Six of these seat an aircraft's lift motors on its booms; 60 a year. Depths are from the motor's foot plane, angles from the direction, square across the boom, in which the sensor cable leaves. The motor has a 130 mm round foot with six M8 threads, 16 mm deep, on a 110 mm circle, the first at 30 degrees. Under its centre a 36 x 32 mm sensor board, 1.6 mm thick, must lie with its top at depth 7.9, on 0.5 mm washers and two M3 screws 24 mm apart along the boom; its cable is 5 mm thick. The boom is 60 mm wide and 100 mm high with 5 mm corner radii. Two sleeved M8 cross bolts pass through it, 80 mm apart and 26 mm below its top. Loads: 1435 N lift, 115 N m torque, 250 N m tilting moment. Outdoors.

The boom offers only cross bolts, so the mount is a saddle: a 130 mm square plate, 16 mm thick, with two cheeks 8 mm thick and 42 mm deep. Plate and cheeks are milled from one block of 6061-T6, from both sides, so no weld softens the corner.

The tilting moment decides the cheeks. 250 N m over their 68 mm spacing, shared by two bolts a side, plus a quarter of the lift, is 2.2 kN a hole, or 34 MPa of bearing pressure.

The cheeks stand 60.2 mm apart. Their roots have 3 mm radii, which clear the boom's 5 mm corners.

The motor screws come from below. Their heads sit in 15 mm counterbores 9 mm deep, so an 8 mm head stays clear of the boom's top.

The sensor pocket is 52 mm across and 10 mm deep: 7.9 to the board, 1.6 for it and 0.5 for the washers. A 14 mm groove leads the cable out with room for a seal.

The part in CadQuery (millimetres):

```python
"""Lift mount. The motor's seat, with the angle sensor's pocket; on a boom it has two cheeks."""

import cadquery as cq

CLEAR_8 = 9
BOOM_W = 60
SADDLE_PLAY, ROOT_RADIUS = 0.1, 3  # between each cheek and the boom; at the cheeks' roots
MOUNT_SIDE, MOUNT_T, CHEEK_T, CHEEK_H, MOUNT_BOLT, MOUNT_BOLT_DROP, MOUNT_GRIP = 130, 16, 8, 42, 40, 26, 7
POCKET_D, POCKET_DEPTH, GROOVE_W = 52, 10, 14  # the angle sensor's room
SENSOR_SCREWS = ((0, -12), (0, 12))
FOOT_CIRCLE = 110

CHEEK_OUT = BOOM_W / 2 + SADDLE_PLAY + CHEEK_T
CHEEK_X = CHEEK_OUT - CHEEK_T / 2
BOLT_Z = -MOUNT_T - MOUNT_BOLT_DROP

mount = (
    cq.Workplane("XY")
    .rect(MOUNT_SIDE, MOUNT_SIDE)
    .extrude(-MOUNT_T)
    .faces(">Z")
    .workplane(origin=(0, 0, 0))
    .circle(POCKET_D / 2)
    .cutBlind(-POCKET_DEPTH)
    .pushPoints([(MOUNT_SIDE / 2, 0)])
    .rect(MOUNT_SIDE, GROOVE_W)
    .cutBlind(-POCKET_DEPTH)
)

cheeks = (
    cq.Workplane("XY")
    .workplane(offset=-MOUNT_T)
    .pushPoints([(-CHEEK_X, 0), (CHEEK_X, 0)])
    .rect(CHEEK_T, MOUNT_SIDE)
    .extrude(-CHEEK_H)
)
mount = (
    mount.union(cheeks)
    .edges("|Y")
    .edges(cq.selectors.BoxSelector((-CHEEK_OUT - 1, -1, -MOUNT_T - 1), (CHEEK_OUT + 1, 1, 1 - MOUNT_T)))
    .fillet(ROOT_RADIUS)
)

cheek_holes = (
    cq.Workplane("YZ")
    .pushPoints([(-MOUNT_BOLT, BOLT_Z), (MOUNT_BOLT, BOLT_Z)])
    .circle(CLEAR_8 / 2)
    .extrude(CHEEK_OUT, both=True)
)
foot_holes = cq.Workplane("XY").polarArray(FOOT_CIRCLE / 2, 30, 360, 6).circle(CLEAR_8 / 2).extrude(-MOUNT_T)
sensor_holes = cq.Workplane("XY").pushPoints(SENSOR_SCREWS).circle(3 / 2).extrude(-MOUNT_T)
head_holes = (
    cq.Workplane("XY")
    .workplane(offset=-MOUNT_GRIP)
    .polarArray(FOOT_CIRCLE / 2, 30, 360, 6)
    .circle(15 / 2)
    .extrude(-MOUNT_T)
)

result = mount.cut(cheek_holes).cut(foot_holes).cut(sensor_holes).cut(head_holes)
```
